Two thin ABS skins of a drone's wing meet at a blunt trailing edge, and this piece joins them there, so that the wing becomes a closed box in torsion. Measured forward from the trailing edge, the skins' inner faces are 1.4 mm apart at 1 mm and 4.2 mm apart at 9 mm; the upper one slopes by about 0.21 and the lower by 0.137. Along the span it has the 87 mm between a boom's fairing and the wing joint, carries a shear of about 0.2 N per mm between −10 and +40 °C, and is needed 240 times a year.

The job is to give two sloping skins a broad glue face, where their bare edges would offer almost none. A solid wedge does that. ABS matches the skins, so it takes the same glue and shrinks with them in the cold.

The section is constant, so the piece is sawn to length from bevelled strip and needs no tool of its own. It is 8 mm deep, from 1 to 9 mm ahead of the edge, and tapers from 3.7 mm to 1.1 mm. That leaves about 0.12 mm for glue on the lower face. The upper skin is steeper than the strip's 0.195, so the glue there thickens from about 0.17 mm at the rear to 0.3 mm at the front, and must be one that fills gaps, such as a methacrylate. A shear of 0.2 N/mm over 8 mm is only 0.025 MPa in the glue.

It stops 1 mm short of the trailing edge. At 85 mm long it has 1 mm to spare at each end.

The part in FreeCAD (millimetres):

```python
"""Outer trailing strip."""

import FreeCAD as App
import Part
from FreeCAD import Vector

WING_WALL = 0.5
BOND = 0.12
EDGE, RUN_OUT = 0.9, 0.6  # half the thickness of a trailing edge, and how far the skins are formed past it
WEDGE = (9, 1)
WEDGE_SLOPES = (0.195, 0.137)
OUTER_WEDGE = (514, 599, WING_WALL)


def wedge_section(wall):
    """y counts from the trailing edge."""
    return [(-y, side * (EDGE + (y + RUN_OUT) * WEDGE_SLOPES[side < 0] - wall * 1.02 - BOND)) for side in (-1, 1) for y in WEDGE[::-side]]


def trailing_strip(x0, x1, wall):
    length = x1 - x0
    points = [Vector(-length / 2, y, z) for y, z in wedge_section(wall)]
    profile = Part.Face(Part.makePolygon(points + points[:1]))
    return profile.extrude(Vector(length, 0, 0))


result = trailing_strip(*OUTER_WEDGE)
Part.show(result)
```
